After a counter is reset, this spring swings the reset yoke back and holds its pinions in mesh. The yoke turns 26.5° on a 2 mm pin, and the button pushes it 12.4 mm below the pin. The yoke should feel 30 to 50 N·mm throughout. Measured from the pin's axis, the underside of the yoke's bar is 2.2 mm above, the fixed frame's web 7.9 mm behind, and the yoke's fingers begin 2.3 mm in front. There are 23 mm along the pin between the yoke's cheeks. Tens of thousands of presses are expected indoors. Each gauge has two counters, so 6,000 springs a year.

There is length along the pin but little room round it, so a long, slim torsion spring fits. I coil it from 0.8 mm stainless spring wire 301 at 3.6 mm mean diameter. It is then 4.4 mm outside, just under the bar, and 2.8 mm inside, loose on the pin.

Just over 18 turns make it soft: 193,000 x 0.8⁴ / (64 x 3.6 x 18.1) = 19 N·mm per radian. Wound 105° on fitting, it gives 35 N·mm, or 2.8 N at the button, and 44 N·mm when pressed home. The wire then sees about 870 MPa, before the coil's curvature is counted. The turns are pitched at 0.9 mm so that they don't rub, and take 17 mm of the pin. One 4.5 mm leg lies under the yoke's bar; the other, 9.0 mm long, reaches back to the web.

That long leg only butts against the flat web, so its length has to hold it. The web is 7.9 mm from the pin's axis, and the coil can move 0.4 mm forward on the pin. Sloped 35° from square to the web, the leg would be 8.1 mm long and its tip would reach √(8.1² + 2.2²) = 8.4 mm from the coil's axis, so only 0.1 mm would keep the tip from riding up the web past the pin and letting the spring unwind. I therefore slope it 45°: it reaches √(8.97² + 2.2²) = 9.2 mm and has 0.9 mm to spare.

The model, in CadQuery:

```python
"""Return spring, drawn as fitted, when it is already wound 105 degrees. It is coiled with that much less turn between its legs: 17.8 turns in all."""

import cadquery as cq
from math import cos, radians, sin


def polar(r, angle):
    return r * cos(radians(angle)), r * sin(radians(angle))


REAR = -17
COUNTER_Y = 4
FRAME_WEB = 3.3
MESH = 0.7 * (20 + 8) / 2
BAR_UP = 2.2
COIL_WIRE = 0.8
COIL_R = BAR_UP - 0.4
COIL_PITCH = 0.9
COIL_TURNS = 18
COIL_LEG = 4.5
COIL_TAIL = 45  # makes the long leg too long to ride up the web past the pin
TAIL_L = (COUNTER_Y - MESH - REAR - FRAME_WEB - (COIL_R + COIL_WIRE / 2) * sin(radians(COIL_TAIL))) / cos(radians(COIL_TAIL))

COIL_END = cq.Vector(*polar(COIL_R, 90 + COIL_TAIL), COIL_PITCH * (COIL_TURNS + COIL_TAIL / 360))
COIL_TIPS = (cq.Vector(COIL_LEG, COIL_R, 0), COIL_END - cq.Vector(*polar(TAIL_L, COIL_TAIL)))

coil = cq.Wire.makeHelix(COIL_PITCH, COIL_END.z, COIL_R).rotate(
    cq.Vector(0, 0, 0), cq.Vector(0, 0, 1), 90
)
path = cq.Wire.assembleEdges(
    [
        cq.Edge.makeLine(COIL_TIPS[0], cq.Vector(0, COIL_R, 0)),
        *coil.Edges(),
        cq.Edge.makeLine(COIL_END, COIL_TIPS[1]),
    ]
)

result = (
    cq.Workplane("ZY", origin=COIL_TIPS[0].toTuple())
    .circle(COIL_WIRE / 2)
    .sweep(path, transition="transformed")
)
```
